A float gauge hangs in the disinfectant tank of a service robot. The tank is moulded in HDPE with a 4 mm wall, too thin for the gauge's thread, so a neck is needed on its top. 300 a year.

Datum: the gauge's axis at the tank's outer top face.
- The tank has a 38.4 mm hole here.
- Gauge: M30 × 1.5 thread, 13 mm long; floats 25 mm across that go in through the thread. It seats on a flat washer, 30 × 40 mm, 1.2 mm thick when squeezed.
- The gauge's head rises 8 mm above its seat. The cabinet's roof is 25.5 mm above the tank.
- A rubber grommet's edge comes within 29 mm of the axis.
- The joint must hold liquid when the tank sloshes. The gauge weighs 45 g.

The joint with the tank decides the material: HDPE can be welded to HDPE, while glue holds badly on it. I turn the neck from hollow rod and cut the M30 × 1.5 thread in it.

A 38 mm spigot fills the tank's 4 mm wall and centres the neck in its hole. Above it a 48 mm flange, 8 mm high, rests on the tank, covers the hole's edge and gives a place for the weld. It stays 5 mm clear of the grommet.

The thread runs through both, 12 mm in all. The gauge reaches 11.8 mm past its washer, so nearly the whole thread is used and nothing sticks out below. The flat top is 47 mm across inside its chamfer, enough for the 40 mm washer. With the gauge in, the stack is 17.2 mm high, which leaves 8 mm under the roof.

The model, in build123d:

```python
"""Gauge neck."""

import math
from build123d import *

TANK_WALL = 4
GAUGE_THREAD = (30, 1.5)
GAUGE_SPIGOT = 38
GAUGE_NECK_H = 8


def outline(points, radii=0):
    """A polygon whose corners are rounded by radii (one for all, or one each)."""
    corners = [Vector(p) for p in points]
    radii = radii if isinstance(radii, (list, tuple)) else [radii] * len(corners)
    runs = []
    for before, corner, after, r in zip(corners[-1:] + corners, corners, corners[1:] + corners[:1], radii):
        a, b = (before - corner).normalized(), (after - corner).normalized()
        half = math.radians(a.get_angle(b)) / 2
        back = r / math.tan(half)
        runs.append((corner + a * back, corner + (a + b).normalized() * (r / math.sin(half) - r), corner + b * back, r))
    edges = []
    for (start, middle, end, r), following in zip(runs, runs[1:] + runs[:1]):
        if r:
            edges.append(Edge.make_three_point_arc(start, middle, end))
        if (following[0] - end).length > 1e-6:
            edges.append(Edge.make_line(end, following[0]))
    face = Face(Wire(edges))
    return face if face.normal_at().Z > 0 else -face


def section(points, radii=0):
    """Half the section of a turned piece, as (diameter, z)."""
    return Plane.XZ * outline([(d / 2, z) for d, z in points], radii)


thread_d = GAUGE_THREAD[0]
spigot = GAUGE_SPIGOT
flange = 48
high = GAUGE_NECK_H

with BuildPart() as boss:
    revolve(section([(thread_d, -TANK_WALL), (spigot - 1, -TANK_WALL), (spigot, 0.5 - TANK_WALL), (spigot, 0), (flange, 0), (flange, high - 0.5), (flange - 1, high), (thread_d, high)]), Axis.Z)

result = boss.part
```
